- Bottom tier of the fence round one rotor of a school quadcopter, which stops a wall or net from reaching the blades.
- Datum: rotor axis, u outward along the arm, v away from the aircraft's middle.
- Below: a tube 10 mm wide along u, ending at u = 15. Above: the motor's foot, 23 mm across, drawn down by two M3 screws at u = ±8. Its centre, 6 mm across, must stay free.
- Two upright posts, 8 mm thick, stand on it at (0, 72.5) and (67, -28), each held by a 2.9 mm screw from below. At (67, -28) the screw also holds the eye of a 2 mm link, which lies under this plate and runs to the next rotor's guard.
- The posts are 40 mm high. A top tier, with a rail and a link of the same kind, ties their tops.
- Blade tips sweep a radius of 63.4 mm, about 21 mm above this plate. Their downwash should pass.
- A brush is up to 10 N at a post.
- One kind must serve all four corners, left and right. 800 a year.

Left and right corners are mirror images. A flat plate without countersinks can be turned over, so one shape serves all four. It is routed from 2 mm polycarbonate, which bends under a knock before it cracks.

The motor's own screws hold it: a 27 mm disc lies between tube and motor foot, with a 7 mm hole at its centre. Two spokes, 9 mm wide, run straight from the axis to the posts, and most of the disc area stays open for the downwash.

A 7.5 mm rail joins the posts round the outer corner. On its slanting run the inner edge is 66 mm from the axis, just outside the blade tips seen from above. Each post stands on a 10 mm eye.

The inside corners at the disc have 6 mm radius and the others 3 mm, because sharp corners start cracks in polycarbonate. The plate is light: I estimate that, with the top tier and the links fitted, 6 to 11 N at a post's top brings it to the blades, so the 10 N brush is to be tested.

CAD program (build123d, mm):

```python
"""Lower guard."""

from build123d import *

M3_CLEAR = 3.4
INSIDE_R = 1.5  # least inside corner of a routed plate
PLATE = 2
RAIL_W, SPOKE_W, EYE_D, SEAT_D, SEAT_HOLE = 7.5, 9, 10, 27, 7
GUARD_U, GUARD_V = 67, 72.5
END_POST, SIDE_POST = (0, GUARD_V), (GUARD_U, -28)
BOW = (END_POST, (25, GUARD_V), (GUARD_U, 33), SIDE_POST)
BOW_R = 14
MOTOR_HOLE_R = 8


def rail(points, width):
    """A sketch of a strip along a bent line, with an eye at each end."""
    with BuildLine() as middle:
        FilletPolyline(*points, radius=BOW_R)
    with BuildSketch() as strip:
        SlotArc(middle.wire(), width)
        with Locations(points[0], points[-1]):
            Circle(EYE_D / 2)
    return strip.sketch


def inside_corners(sketch):
    """The vertices at which the outline turns sharply into the material."""
    face = sketch.faces()[0]
    found = []
    for vertex in face.vertices():
        at = Vector(vertex)
        ways = [e.tangent_at(0) if (e @ 0 - at).length < 1e-4 else -e.tangent_at(1)
                for e in face.edges() if min((e @ 0 - at).length, (e @ 1 - at).length) < 1e-4]
        if len(ways) == 2 and (ways[0] + ways[1]).length > 0.02 and not face.is_inside(at + (ways[0] + ways[1]).normalized() * 0.1):
            found.append(vertex)
    return found


with BuildPart() as guard:
    with BuildSketch() as plan:
        add(rail(BOW, RAIL_W))
        Circle(SEAT_D / 2)
        for u, v in (END_POST, SIDE_POST):
            SlotCenterPoint((u / 2, v / 2), (u, v), SPOKE_W)
        corners = inside_corners(plan.sketch)
        fillet([c for c in corners if Vector(c).length < SEAT_D], 4 * INSIDE_R)
        fillet(inside_corners(plan.sketch), 2 * INSIDE_R)
    extrude(amount=PLATE)
    Hole(SEAT_HOLE / 2)
    with PolarLocations(MOTOR_HOLE_R, 2):
        Hole(M3_CLEAR / 2)
    with Locations(END_POST, SIDE_POST):
        Hole(M3_CLEAR / 2)

result = guard.part
```
